Needed: the fixed body of a steering head. It holds the steering shaft's bearings, carries the servo on top and hangs on the leg by a welded sleeve.

Heights are from the top face of the turning wheel bracket, radii from the steering axis.

- Shaft: a 24 mm flange with screw heads reaches 4.7 mm up. From 6 to 23 mm it carries two sealed 8 × 16 × 5 bearings with a 7 mm spacer.
- Coupling: 22 mm across, from 26 to 36 mm. Its radial set screw, at 33 mm, is tightened from one side before the servo goes on.
- Servo cap: bore 30.1 mm, lower rim at 31 mm. Two opposed cone-point screws at 34.5 mm, in line with the sleeve, must fix its angle.
- Servo case: starts at 42.5 mm.
- Sleeve: 18 mm, level, axis at 17 mm, ending 14 mm from the steering axis.

The lower bearing takes 220 N. Eight a year, in dust.

Everything here is round about one axis, so it is turned from 6061-T6, 34 mm across and 37 mm high. Welding the sleeve on will pull it out of true, so the bearing bore is finished afterwards, in one pass for both bearings.

That bore is 16.02 mm, with 0.02 mm for retaining compound. It ends at a 2 mm shoulder whose 13 mm hole touches only the outer ring. Below it, a 26 mm recess covers the flange and its screw heads and leaves a gap of 1 mm above the bracket. Above it, a 24 mm bore gives the coupling 1 mm all round.

The top 7 mm is a 30 mm spigot for the servo cap. One side of it is milled away from 31.2 mm up, so a key reaches the set screw. Two 90° dimples, 1.3 mm deep, take the cone points.

The sleeve sits in an 18.1 mm pocket, which leaves 6 mm of metal to the bearing bore.

The part in CadQuery (millimetres):

```python
"""Steering housing. Z is the height above the floor; the top face of the wheel bracket is at Z = 132."""

import cadquery as cq

CROSS_Z = 149  # axis of the sleeve
HOUSING_D, HOUSING_Z0, HOUSING_Z1, HOUSING_SEAT = 34, 133, 170, 14
HOUSING_RECESS_D, HOUSING_ROOM_D, HOUSING_SPIGOT_D, HOUSING_NOTCH, HOUSING_NOTCH_Z = 26, 24, 30, 4, 163.2
DIMPLE_DEPTH = 1.3
BEARING_D = 16
BEARING_W = 5
SPACER_L = 7
SHOULDER_BORE = 13
BEARING_SPAN = 2 * BEARING_W + SPACER_L
BEARING_BOND = 0.02  # room for the retaining compound
SEAT_D = BEARING_D + BEARING_BOND
STEER_BEARING_Z = 138
CAP_Z0 = 163
CAP_SCREW_Z = 166.5
SLEEVE_D = 18
LEAD_IN = 0.4

STEER_BEARING_TOP = STEER_BEARING_Z + BEARING_SPAN
HOUSING_ROOM_Z = STEER_BEARING_TOP + 2


def make_steering_housing():
    # half section: up the bores, then down the outside
    profile = [
        (HOUSING_RECESS_D / 2, HOUSING_Z0),
        (HOUSING_RECESS_D / 2, STEER_BEARING_Z),
        (SEAT_D / 2 + LEAD_IN, STEER_BEARING_Z),
        (SEAT_D / 2, STEER_BEARING_Z + LEAD_IN),
        (SEAT_D / 2, STEER_BEARING_TOP),
        (SHOULDER_BORE / 2, STEER_BEARING_TOP),
        (SHOULDER_BORE / 2, HOUSING_ROOM_Z),
        (HOUSING_ROOM_D / 2, HOUSING_ROOM_Z),
        (HOUSING_ROOM_D / 2, HOUSING_Z1),
        (HOUSING_SPIGOT_D / 2 - LEAD_IN, HOUSING_Z1),
        (HOUSING_SPIGOT_D / 2, HOUSING_Z1 - LEAD_IN),
        (HOUSING_SPIGOT_D / 2, CAP_Z0),
        (HOUSING_D / 2, CAP_Z0),
        (HOUSING_D / 2, HOUSING_Z0 + LEAD_IN),
        (HOUSING_D / 2 - LEAD_IN, HOUSING_Z0),
    ]
    housing = cq.Workplane("XZ").polyline(profile).close().revolve(360, (0, 0), (0, 1))

    # seat of the housing sleeve
    sleeve_seat = (
        cq.Workplane("XZ", origin=(0, HOUSING_SEAT, CROSS_Z))
        .circle((SLEEVE_D + 0.1) / 2)
        .extrude(-5)
    )
    housing = housing.cut(sleeve_seat)

    # way to the coupling's screw
    notch = cq.Workplane("XY", origin=(HOUSING_NOTCH, -HOUSING_D, HOUSING_NOTCH_Z)).box(
        HOUSING_D - HOUSING_NOTCH, 2 * HOUSING_D, HOUSING_Z1 - HOUSING_NOTCH_Z, centered=False
    )
    housing = housing.cut(notch)

    for side in (-1, 1):  # these clock the servo to the sleeve
        dimple = cq.Solid.makeCone(
            DIMPLE_DEPTH,
            0,
            DIMPLE_DEPTH,
            pnt=cq.Vector(0, side * HOUSING_SPIGOT_D / 2, CAP_SCREW_Z),
            dir=cq.Vector(0, -side, 0),
        )
        housing = housing.cut(cq.Workplane(obj=dimple))
    return housing


result = make_steering_housing()
```
